For service access, the crank housing of a cryopump has a 40 mm bore in its front, and this part closes it against dry helium at up to 25 bar. Measured from the housing's front face and the bore's axis, there is an O-ring recess 45.5 mm across and 1.55 mm deep for a 2 mm cord, four M4 threads 8.5 mm deep on a 55 mm circle, and a ledge 33 mm below the axis. The bore also holds a loose plastic ring, 39.9 mm across and 19 mm long, which must be kept from coming nearer the face than 4 mm, as its other end guides a sliding yoke; the pump is made 300 times a year.

Two jobs meet here: sealing a bore and backing up a loose ring. A spigot 39.9 mm across and 4 mm long does the second. It centres the cover and stops the ring exactly 4 mm inside the face.

The cover is a solid disc turned from 6061-T6 bar. On the recess, gas pushes with 1,626 mm² x 2.5 = 4.1 kN, about 1 kN for each of four M4 screws. A plain 9 mm plate held at the screw circle would see 1.24 x 2.5 x (27.5/9)² = 29 MPa, and the spigot thickens its middle to 13 mm. With M4 x 16 screws, 9 mm also leaves 7 mm in the thread.

The flange is 64 mm across. That carries the 7 mm screw heads fully and passes the ledge with 1 mm to spare. Its flat face closes the recess metal to metal. The outer rim has a 0.3 mm chamfer, since hands meet it.

CAD program (FreeCAD, mm):

```python
"""Front cover."""

from math import cos, radians, sin

import FreeCAD as App
import Part
from FreeCAD import Vector


def polar(radius, angle):
    return radius * cos(radians(angle)), radius * sin(radians(angle))


def circle(radius, angles):
    return [polar(radius, a) for a in angles]


DIAGONAL = range(45, 360, 90)
EDGE = 0.3  # break on machined edges that a hand meets; milled edges are drawn without it
COVER_BORE = 40
COVER_T = 9
COVER_HOLES = circle(27.5, DIAGONAL)
COVER_SPIGOT = 4


def holes(part, z, places, d, depth):
    drills = [Part.makeCylinder(d / 2, depth, Vector(x, y, z - depth)) for x, y in places]
    return part.cut(drills)


def top_rim(part):
    z = part.BoundBox.ZMax
    return [e for e in part.Edges if abs(e.CenterOfMass.z - z) < 1e-4]


cover = Part.makeCylinder(64 / 2, COVER_T)
cover = cover.makeChamfer(EDGE, top_rim(cover))
spigot = Part.makeCylinder((COVER_BORE - 0.1) / 2, COVER_SPIGOT, Vector(0, 0, -COVER_SPIGOT))
cover = cover.fuse(spigot).removeSplitter()
cover = holes(cover, COVER_T, COVER_HOLES, 4.5, COVER_T)

result = cover
Part.show(result)
```
